A wearable support frame rests on the small of the back through one pad, which also anchors several straps. We build 200 frames a year.

Datum: on the lumbar plate's front face, 28 mm above the middle of its lower edge; x sideways, z up.
- The plate is flat. Its outline runs through (±98, −28), (±98, 45) and (±38, 86).
- A round flange on the datum stands 3 mm out of the plate and is 40 mm across. The wearer must not feel it.
- A 25 mm waist strap is sewn to each side at z 40 and pulls forward round the waist, hand tight.
- Two 25 mm hanging straps at x ±62 are sewn on from z −32 downwards.
- A 40 mm wide cloth flap is sewn on at the middle, from z −34 to −48.

The pad must follow the waist beyond the plate's edges, let sweat dry, and come off for washing.

Spacer fabric 5 mm thick lets air through and is 2 mm thicker than the flange is high. A 42 mm hole goes round the flange, whose face lies 2 mm below this layer's as long as nothing presses on the fabric. With this layer alone, the wearer would still feel it: 2 mm is only 40% of the fabric's thickness, the fabric gives under load, and the soft of the back sinks into the open hole on to bare metal. So a second 5 mm layer of the same fabric, without the hole, is sewn over the front, and 5 mm of unbroken fabric covers the flange.

The front layer is 144 mm wide and runs from z −44 to 60, at least 23 mm past the hole all round. The wings stay single, so that they bend easily. Further up, a second layer would come within 0.6 mm of the frame's back plate, which passes in front of the pad's upper part as the wearer leans sideways. The front layer is sewn down round its edge, after the straps and the flap.

The pad covers all but the plate's lower corners. Two wings reach 154 mm from the middle, measured along the cloth, and bend forward round the waist. Their tips run from z 20 to 56, which leaves a margin round the 25 mm waist strap at z 40.

The lower edge is at z −50 and 156 mm wide. That gives each hanging strap 18 mm of overlap for its seam, and takes the flap as well. The upper edge rises to z 102, above the plate's top edge, so that edge does not meet the back.

The outline is flat and soft-cornered, so a steel-rule die cuts it with its hole in one stroke. The front layer needs a second die, a plain rectangle with round corners. Hook and loop holds it to the plate.

The part in build123d (millimetres):

```python
"""Lumbar pad. y points forward; the origin is on the plate's back face, 6.35 behind the datum."""

import math
from build123d import *

PLATE = 6.35
PAD = 5
BOSS_FLANGE = 40
WAIST_STRAP_Z = 40
FRONT_W, FRONT_H, FRONT_Z = 144, 104, 8  # the front layer, and the height of its middle


def sin(angle):
    return math.sin(math.radians(angle))


def cos(angle):
    return math.cos(math.radians(angle))


def polar(radius, angle, about=(0, 0)):
    return (about[0] + radius * cos(angle), about[1] + radius * sin(angle))


def both_sides(half):
    """A symmetric outline from its right half."""
    return [*half, *((-x, y, *r) for x, y, *r in reversed(half))]


def outline(corners, radius=0, mode=Mode.ADD):
    """A polygon in the open sketch; a corner's third number is its own radius."""
    turn = sum(a[0] * b[1] - b[0] * a[1] for a, b in zip(corners, [*corners[1:], corners[0]]))
    corners = corners if turn > 0 else corners[::-1]
    face = Face(Wire.make_polygon([c[:2] for c in corners]))
    for c in corners:
        if r := c[2] if len(c) > 2 else radius:
            face = face.fillet_2d(r, [min(face.vertices(), key=lambda v: math.dist((v.X, v.Y), c[:2]))])
    add(face, mode=mode)


def panel(corners, radius=0):
    with BuildSketch() as flat:
        outline(corners, radius)
    return flat.sketch


def walk(route):
    """The stretches of a route: (from, to, start point, heading, turn, radius)."""
    point, heading, steps = route
    run, out = 0, []
    for straight, turn, radius in steps:
        out.append((run, run + straight, point, heading, 0, 0))
        point, run = polar(straight, heading, point), run + straight
        if turn:
            arc, side = radius * math.radians(abs(turn)), math.copysign(90, turn)
            out.append((run, run + arc, point, heading, turn, radius))
            point = polar(radius, heading + turn - side, polar(radius, heading + side, point))
            heading, run = heading + turn, run + arc
    return out


def length(route):
    return walk(route)[-1][1]


def station(route, run, across=0):
    """The flat's axes at that place of the route; z points to the right of the heading."""
    s0, s1, point, heading, turn, radius = next(w for w in walk(route) if run <= w[1] + 1e-6)
    if turn:
        side, part = math.copysign(90, turn), turn * (run - s0) / (s1 - s0)
        point, heading = polar(radius, heading + part - side, polar(radius, heading + side, point)), heading + part
    else:
        point = polar(run - s0, heading, point)
    return Plane((*point, across), x_dir=(cos(heading), sin(heading), 0), z_dir=(sin(heading), -cos(heading), 0))


def through(corners, radius):
    """The route through these corners; a corner's third number is its own radius."""
    headings = [math.degrees(math.atan2(b[1] - a[1], b[0] - a[0])) for a, b in zip(corners, corners[1:])]
    turns = [(b - a + 180) % 360 - 180 for a, b in zip(headings, headings[1:])] + [0]
    radii = [c[2] if len(c) > 2 else radius for c in corners[1:]]
    cuts = [0] + [r * math.tan(math.radians(abs(t) / 2)) for r, t in zip(radii, turns)]
    return (corners[0][:2], headings[0], [(math.dist(a[:2], b[:2]) - cuts[k] - cuts[k + 1], turns[k], radii[k]) for k, (a, b) in enumerate(zip(corners, corners[1:]))])


def folded(flat, route, thick):
    """The flat pattern bent along the route."""
    solids, whole = [], flat.face()
    corners = sorted({round(v.X, 6) for v in whole.vertices()})
    for s0, s1, _, _, turn, _ in walk(route):
        cuts = [s0, *(x for x in corners if turn and s0 + 0.05 < x < s1 - 0.05), s1]
        for a, b in zip(cuts, cuts[1:]):
            strip = whole & Face.make_rect(b - a, 2000, Plane(((a + b) / 2, 0, 0))) if b - a > 1e-6 else None
            for face in [f for f in strip.faces() if f.area > 0.01] if strip else []:
                start = station(route, a)
                if not turn:
                    solids.append(Solid.extrude(start.location * Pos(-a, 0, -thick / 2) * face, start.z_dir * thick))
                    continue
                runs = [a + (b - a) * k / 6 for k in range(7)]
                spans = [(face & Edge.make_line((x, -1000), (x, 1000))).bounding_box() for x in (min(max(x, a + 1e-6), b - 1e-6) for x in runs)]
                ribs = [Wire.make_polygon([station(route, x).from_local_coords((0, y, z)) for y, z in ((box.min.Y, -thick / 2), (box.max.Y, -thick / 2), (box.max.Y, thick / 2), (box.min.Y, thick / 2))]) for x, box in zip(runs, spans)]
                if all(abs(box.min.Y - spans[0].min.Y) + abs(box.max.Y - spans[0].max.Y) < 1e-5 for box in spans):
                    axis = Axis(start.origin - start.z_dir * (s1 - s0) / math.radians(turn), (0, 0, math.copysign(1, turn)))
                    solids.append(Solid.revolve(Face(ribs[0]), abs(turn) * (b - a) / (s1 - s0), axis))
                else:
                    solids.append(Solid.make_loft(ribs))
    return solids[0].fuse(*solids[1:], glue=True, tol=1e-4) if solids[1:] else solids[0]


def all_round(half):
    """Corners from the wearer's left to the right."""
    return [*((-x, y, *r) for x, y, *r in reversed(half)), *half]


def punched(flat, *holes):
    """Holes (x, y, diameter) in a flat pattern."""
    with BuildSketch() as sheet:
        add(flat)
        for x, y, d in holes:
            with Locations((x, y)):
                Circle(d / 2, mode=Mode.SUBTRACT)
    return sheet.sketch


def round_pad(route, half, radius):
    """A pad that is symmetric about the middle of its route."""
    return panel([(length(route) / 2 + x, *rest) for x, *rest in both_sides(half)], radius)


LUMBAR_HALF = [(108, PLATE + PAD / 2), (142, 41)]
LUMBAR_ROUTE = through(all_round(LUMBAR_HALF), 20)


def lumbar_pad_flat():
    tip = length(LUMBAR_ROUTE) / 2
    return punched(round_pad(LUMBAR_ROUTE, [(78, -50), (92, -8), (tip, WAIST_STRAP_Z - 20, 3), (tip, WAIST_STRAP_Z + 16, 3), (84, 92), (24, 102)], 8), (tip, 0, BOSS_FLANGE + 2))


flat = lumbar_pad_flat()
route = LUMBAR_ROUTE
thick = PAD

solid = folded(flat, route, thick)
with BuildPart() as piece:
    add(solid)
    with BuildSketch(Plane.XZ.offset(-PLATE - PAD)):  # the front layer has no hole, and covers the flange
        with Locations((0, FRONT_Z)):
            RectangleRounded(FRONT_W, FRONT_H, 8)
    extrude(amount=-PAD)

result = piece.part
```
